The pawl of a winch brake must drop into each gap of its ratchet wheel, whichever way up the winch is mounted. A spring presses it in.

Coordinates are in mm from the pawl's pivot axis, with the pawl's nose pointing to −x and the wheel below. Heights run from the frame wall's inner face.

- A hexagon round the pivot, 16.2 mm over its corners, fills the height from 0 to 6.
- The pawl lies from 6 to 11. Its flat back is at y = 8 and can be pushed on near x = −19.
- The 3.5 mm wall has a 3.5 mm hole at (6.5, −19.5) for anchorage.
- The wheel lifts the pawl by up to 9° at every tooth, some 5,000 times whenever the whole rope is wound in.
- Salt spray reaches it.
- A light push of a few newtons is enough.
- 30,000 are needed a year.

The free space is a ring round the hexagon, only 6 mm high, so a torsion spring suits it. Three turns of 1 mm wire at 18 mm mean diameter leave 17 mm inside, clear of the corners. At 1.4 mm pitch they end below the pawl.

Both legs run 19 mm out from the coil and then turn parallel to the pivot. One passes through the wall's hole and bears on its edge. The other crosses the pawl's back to its far side, so it cannot slip off sideways.

The rate is about 0.9 Nmm per degree. The 9° lift therefore adds only 8 Nmm, or some 80 MPa in the wire, which is mild for repeated use. The coiler bends the legs further than they sit; 45° of preset would press the pawl with about 2 N. The preset also winds the coil tighter, so it must be coiled at 18.8 mm mean diameter to sit at the 18 mm drawn; coiled at 18 mm, it would have no room left at the hexagon's corners when the pawl lifts.

I choose stainless 301 spring wire, because plating on so thin a wire would not last in salt. The bends have a 2 mm radius.

The model, in OpenSCAD:

```openscad
/*
Pawl spring, as it sits, about the pivot's axis, with z = 0 at the wall's inner face.

Seen from +z, turn it 139 degrees clockwise about z to bring it to the brief's x and y.
*/

$fn = 96;

SHEET = 3.5;
PAWL_T = 5;
WIRE = 1;
COIL_R = 9;
COIL_PITCH = 1.4;
COIL_TURNS = 3;
LEG = 19;
WIRE_BEND = 2;

X = [1, 0, 0];
Z = [0, 0, 1];

function unit(v) = v / norm(v);

function polar(r, angle, z = 0) = [r * cos(angle), r * sin(angle), z];

// A path is a list of [point, direction of the wire, direction across the wire].
// Each stretch leaves its end point to the next one.

// A coil about z through points that lie by turns on +x and -x; way 1 runs anticlockwise.
function half_turns(points, way) = [
    for (k = [0 : len(points) - 2])
        let (
            middle = (points[k] + points[k + 1]) / 2,
            arm = points[k] - middle,
            r = norm(arm),
            ahead = [0, way * pow(-1, k), 0]
        )
        for (i = [0 : $fn / 2 - 1])
            let (
                angle = 360 * i / $fn,
                along = ahead * cos(angle) - arm / r * sin(angle)
            )
            [middle + arm * cos(angle) + r * ahead * sin(angle), along, unit(cross(Z, along))]
];

// Two straight lengths of wire, square to x, with a bend at the square corner between them.
function bent_leg(start, corner, end) =
    let (
        a = unit(corner - start),
        b = unit(end - corner),
        centre = corner + WIRE_BEND * (b - a)
    )
    concat(
        [[start, a, X]],
        [
            for (i = [0 : $fn / 4])
                let (angle = 360 * i / $fn)
                [
                    centre + WIRE_BEND * (a * sin(angle) - b * cos(angle)),
                    a * cos(angle) + b * sin(angle),
                    X
                ]
        ]
    );

// The pawl spring's wire, about the pivot: out of the wall, round the hexagon, over the pawl's back.
function spring_path() =
    let (
        coil = [for (k = [0 : 2 * COIL_TURNS]) polar(COIL_R, 180 * k, WIRE + COIL_PITCH * k / 2)],
        last = coil[2 * COIL_TURNS],
        near = coil[0] + [0, LEG, 0],
        far = last - [0, LEG, 0],
        tip = far + [0, 0, PAWL_T + 1]
    )
    concat(
        bent_leg(near - [0, 0, SHEET + WIRE], near, coil[0]),
        half_turns(coil, -1),
        bent_leg(last, far, tip),
        [[tip, Z, X]]
    );

// Round wire of diameter d along a path.
module wire(path, d) {
    n = $fn;
    rings = len(path);

    points = [
        for (s = path)
            let (u = s[2], v = cross(s[1], u))
            for (j = [0 : n - 1])
                s[0] + d / 2 * (u * cos(360 * j / n) + v * sin(360 * j / n))
    ];

    sides = [
        for (i = [0 : rings - 2], j = [0 : n - 1])
            let (a = i * n + j, b = i * n + (j + 1) % n)
            for (face = [[a, a + n, b + n], [a, b + n, b]])
                face
    ];

    ends = [
        [for (j = [0 : n - 1]) j],
        [for (j = [0 : n - 1]) rings * n - 1 - j]
    ];

    polyhedron(points = points, faces = concat(sides, ends), convexity = 10);
}

path = spring_path();
d = WIRE;

wire(path, d);
```
